- Drives the dosing gate under a drone's fertiliser hopper from a servo.
- Datum: the servo horn's lower face, on the servo's axis.
- Horn: round, 20 mm, two M3 threads 7 mm either side of the axis.
- Gate: 1.5 mm plate in hardened stainless, upper face level with the datum; 110-tooth sector, module 1.5, 20° pressure angle, its axis 97.5 mm away.
- Spinning vanes pass 7.7 mm below the datum; the M3 heads are 1.65 mm high.
- Servo: 0.7 N m steady, 2 N m at stall, 180° travel. The gate turns 32°.
- Dry, abrasive, salty dust; no grease.
- 400 a year.

The 97.5 mm spacing leaves 20 teeth, a ratio of 5.5, so the gate's 32° takes 176° of the servo's 180°.

What remains open is the plate. At stall the teeth push with 2 / 0.015 = 133 N on the gate's 1.5 mm edge, about 185 MPa at the root. Dust without grease is the harder duty, so I use 420 stainless, hardened, which resists grit well and salt fairly if it is kept clean.

The teeth are laser cut: at this slow speed a cut flank is good enough, and no hob is needed for 400 a year. They are thinned by 0.2 mm so that dust does not jam them. The plate is 3 mm thick, twice the gate, so the gate may move down a little and stay fully in mesh. With the screw heads it still clears the vanes by 3 mm. Two 3.4 mm holes bolt it straight to the horn.

The model, in build123d:

```python
"""Gate pinion. z = 0 is its lower face; its upper face, z = 3, lies against the horn, and the gate's axis is toward +x."""

import math
from build123d import *

CLEAR = {3: 3.4, 4: 4.5, 5: 5.5, 6: 6.6, 8: 9}
GEAR_MODULE = 1.5
PINION_TEETH = 20


def polar(r, angle):
    return r * math.cos(math.radians(angle)), r * math.sin(math.radians(angle))


def rod(d, start, end):
    way = Vector(end) - Vector(start)
    return Solid.make_cylinder(d / 2, way.length, Plane(start, z_dir=way))


def drilled(d, depth, spots, way):
    """Plain holes from each spot along the way."""
    add([rod(d, spot, Vector(spot) + Vector(way).normalized() * depth) for spot in spots], mode=Mode.SUBTRACT)


UP = (0, 0, 1)


def gear_tooth(teeth, angle):
    """One involute tooth, 20 degree pressure angle, thinned 0.2 for backlash."""
    pitch = GEAR_MODULE * teeth / 2
    base, root, tip = pitch * math.cos(math.radians(20)), pitch - 1.25 * GEAR_MODULE, pitch + GEAR_MODULE

    def involute(r):
        return math.tan(math.acos(base / r)) - math.acos(base / r)

    def flank(r, side):
        return polar(r, angle + side * math.degrees((math.pi * GEAR_MODULE / 2 - 0.2) / (2 * pitch) + involute(pitch) - involute(max(r, base))))

    start = max(root, base)
    with BuildSketch() as tooth:
        with BuildLine():
            for side in (1, -1):
                ThreePointArc(*[flank(r, side) for r in (start, pitch, tip)])
            Line(flank(tip, 1), flank(tip, -1))
            Polyline(flank(start, 1), flank(root - 1, 1), flank(root - 1, -1), flank(start, -1))
        make_face()
    return tooth.sketch


with BuildPart() as pinion:
    with BuildSketch():
        Circle(GEAR_MODULE * (PINION_TEETH / 2 - 1.25))
        add([gear_tooth(PINION_TEETH, 360 * (k + 0.5) / PINION_TEETH) for k in range(PINION_TEETH)])
    extrude(amount=3)
    drilled(CLEAR[3], 3, [(0, s * 7, 0) for s in (1, -1)], UP)

result = pinion.part
```
